This pin couples trailers to a tow tractor. A hand lifts it, a spring drops it, and a sensor must know that it reaches into both jaws.

Heights from the top of the upper jaw:
- Upper jaw from −19 to 0, lower jaw from −104 to −85; holes 25.6 mm.
- Guide plate above, underside at +176, hole 18.6 mm.
- Spring between pin and guide plate: 27 mm inside, 32 mm outside.
- Sensor, 12 mm in diameter, at +12, its face 21 mm from the axis, range 4 mm.
- A handle is held on top, at +256, by an M8 eye bolt with a 13 mm shank.
- Lifted, it must free a drawbar nose 50 mm thick but stay in the upper jaw.
- Load 4,000 N across the pin between the jaws. 100 a year.

Every function sits on one axis, so this is a turned part. 42CrMo4 resists wear and dents from drawbar eyes. Halfway between the jaws, 4,000 N bends the 25 mm shank by 4,000 × 85 / 4 = 85,000 N mm, or 55 MPa.

A 38 mm collar, 22 mm high, does three jobs. It rests on the upper jaw, carries the spring and passes 2 mm from the sensor. After 18 mm of lift, with the tip still in the lower jaw, the sensor faces only the 25 mm shank, 8.5 mm away, and reports open.

Above the collar the pin is 22 mm, inside the spring, then 18 mm through the guide. The shoulder between them meets the guide after 84 mm of lift. The tip is then 3 mm below the upper jaw, which leaves a 63 mm opening and keeps the pin captive. A 2 mm chamfer on the tip finds the lower hole.

CAD program (FreeCAD, mm):

```python
"""Hitch pin. z runs up from the floor; the top of the upper jaw lies at z = 264.05."""

import FreeCAD as App
import Part
from FreeCAD import Vector

T19 = 19.05
CORE = {3: 2.5, 4: 3.3, 5: 4.2, 6: 5, 8: 6.8, 10: 8.5, 12: 10.2, 16: 14}  # tap drills

HITCH_BACK_Z = (138, 440)
LOWER_JAW_Z = 160
UPPER_JAW_Z = 245
PIN_LIFT, COLLAR_Z, COLLAR_D = 84, UPPER_JAW_Z + T19, 38
COLLAR_TOP = COLLAR_Z + 22
HITCH_PIN = [(25, LOWER_JAW_Z - 2, COLLAR_Z), (COLLAR_D, COLLAR_Z, COLLAR_TOP), (22, COLLAR_TOP, HITCH_BACK_Z[1] - PIN_LIFT), (18, HITCH_BACK_Z[1] - PIN_LIFT, 520)]
PIN_TOP = HITCH_PIN[-1][2]


def turned(line):
    """Revolves a closed outline of (radius, z) about z."""
    points = [Vector(r, 0, z) for r, z in line]
    face = Part.Face(Part.makePolygon(points + points[:1]))
    return face.revolve(Vector(0, 0, 0), Vector(0, 0, 1), 360)


def rod(d, start, end):
    """Round bar on the z axis."""
    return Part.makeCylinder(d / 2, end - start, Vector(0, 0, start))


# The line (radius, z) of the pin, with its lead-in chamfers
edge = 2
(foot_d, foot_z, _), _, (neck_d, _, neck_top), (top_d, _, _) = HITCH_PIN
pin = turned([
    (0, foot_z),
    (foot_d / 2 - edge, foot_z),
    (foot_d / 2, foot_z + edge),
    (foot_d / 2, COLLAR_Z),
    (COLLAR_D / 2 - edge, COLLAR_Z),
    (COLLAR_D / 2, COLLAR_Z + edge),
    (COLLAR_D / 2, COLLAR_TOP - edge),
    (COLLAR_D / 2 - edge, COLLAR_TOP),
    (neck_d / 2, COLLAR_TOP),
    (neck_d / 2, neck_top - edge / 2),
    (neck_d / 2 - edge / 2, neck_top),
    (top_d / 2, neck_top),
    (top_d / 2, PIN_TOP - edge),
    (top_d / 2 - edge, PIN_TOP),
    (0, PIN_TOP),
])
pin = pin.cut(rod(8, PIN_TOP - 14, PIN_TOP))
pin = pin.cut(rod(CORE[8], PIN_TOP - 18, PIN_TOP))

result = pin
Part.show(result)
```
